- Keeps the front ball bearing of a servo motor in its seat; 50,000 are needed a year.
- z runs into the motor from its mounting face. The plate lies in a round recess of 47.2 mm diameter, whose floor is at z −0.4. The floor has three M2 threads on a 42 mm circle at 90, 210 and 330°.
- The bearing's outer ring is 35 mm across and ends at z −1.5. A shim 25 × 35 mm, 0.3 thick as a rule, lies on it.
- The inner ring turns, is 21.4 mm across and also ends at z −1.5. The 15 mm shaft passes through.
- The customer's hub can come as close as z −3.2.
- Pull on the bearing: up to 114 N outward. Workshop air.

The bearing stands 1.1 mm proud of the recess floor, so a flat disc can't both seat and clamp. I press a shallow cup into 0.8 mm DC01 sheet. Its rim lies on the floor and its flat ring bears on the shim at z −1.8. The shim is picked to suit, so the pressing needs no fine tolerance.

Inside 14.7 mm radius a second step lifts the plate by 0.4 mm. Its back then stands 0.7 mm off the turning inner ring, and its front ends at z −3.0, clear of the customer's hub. The 20 mm hole leaves 2.5 mm round the shaft.

Three M2 screws share 114 N, or 38 N each. Blanking, embossing and piercing are all press work, and zinc plating protects the cut edges.

The model, in OpenSCAD:

```openscad
// Front plate. Its cup clamps the front bearing's outer ring through the shim, and its raised middle clears the inner ring.

$fn = 192;

PILOT_H = 3;
FRONT_BEARING_Z = -1.5;
BEARING_SHIM = [34.8, 25, 0.3];  // DIN 988 25 x 35, picked from 0.1 to 0.5 so that the front plate nips the outer ring
PLATE_T = 0.8;
PLATE_D = 46.4;
PLATE_HOLE = 20;
PLATE_SEAT_Z = -0.4;
PLATE_CUP_R = 17.6;
PLATE_CUP_RUN = 0.8;
PLATE_STEP_R = 14.7;
PLATE_STEP = 0.4;
PLATE_BEND = 0.5;
PLATE_CUP_Z = FRONT_BEARING_Z - BEARING_SHIM[2];
PLATE_PCD = 42;
PLATE_SCREW_HOLE = 2.3;

PLATE_ANGLES = [90, 210, 330];

// All that lies behind the plate's back, from the axis outward, with its bends rounded.
module plate_back() {
    step = 35;
    outer_bend = PLATE_BEND + PLATE_T;
    offset(r = PLATE_BEND) offset(delta = -PLATE_BEND)
        offset(r = -outer_bend) offset(delta = outer_bend)
            polygon([
                [0, PLATE_CUP_Z - PLATE_STEP],
                [PLATE_STEP_R - PLATE_STEP / tan(step), PLATE_CUP_Z - PLATE_STEP],
                [PLATE_STEP_R, PLATE_CUP_Z],
                [PLATE_CUP_R, PLATE_CUP_Z],
                [PLATE_CUP_R + PLATE_CUP_RUN, PLATE_SEAT_Z],
                [PLATE_D, PLATE_SEAT_Z],
                [PLATE_D, PLATE_D / 2],
                [0, PLATE_D / 2]
            ]);
}

// The sheet's section, cut to the centre hole and the rim.
module plate_section() {
    intersection() {
        difference() {
            offset(r = PLATE_T) plate_back();
            plate_back();
        }
        translate([PLATE_HOLE / 2, -2 * PILOT_H])
            square([(PLATE_D - PLATE_HOLE) / 2, 2 * PILOT_H]);
    }
}

module plate() {
    difference() {
        rotate_extrude() plate_section();
        for (a = PLATE_ANGLES)
            rotate([0, 0, a])
                translate([PLATE_PCD / 2, 0, -2 * PILOT_H])
                    cylinder(d = PLATE_SCREW_HOLE, h = 2 * PILOT_H);
    }
}

plate();
```
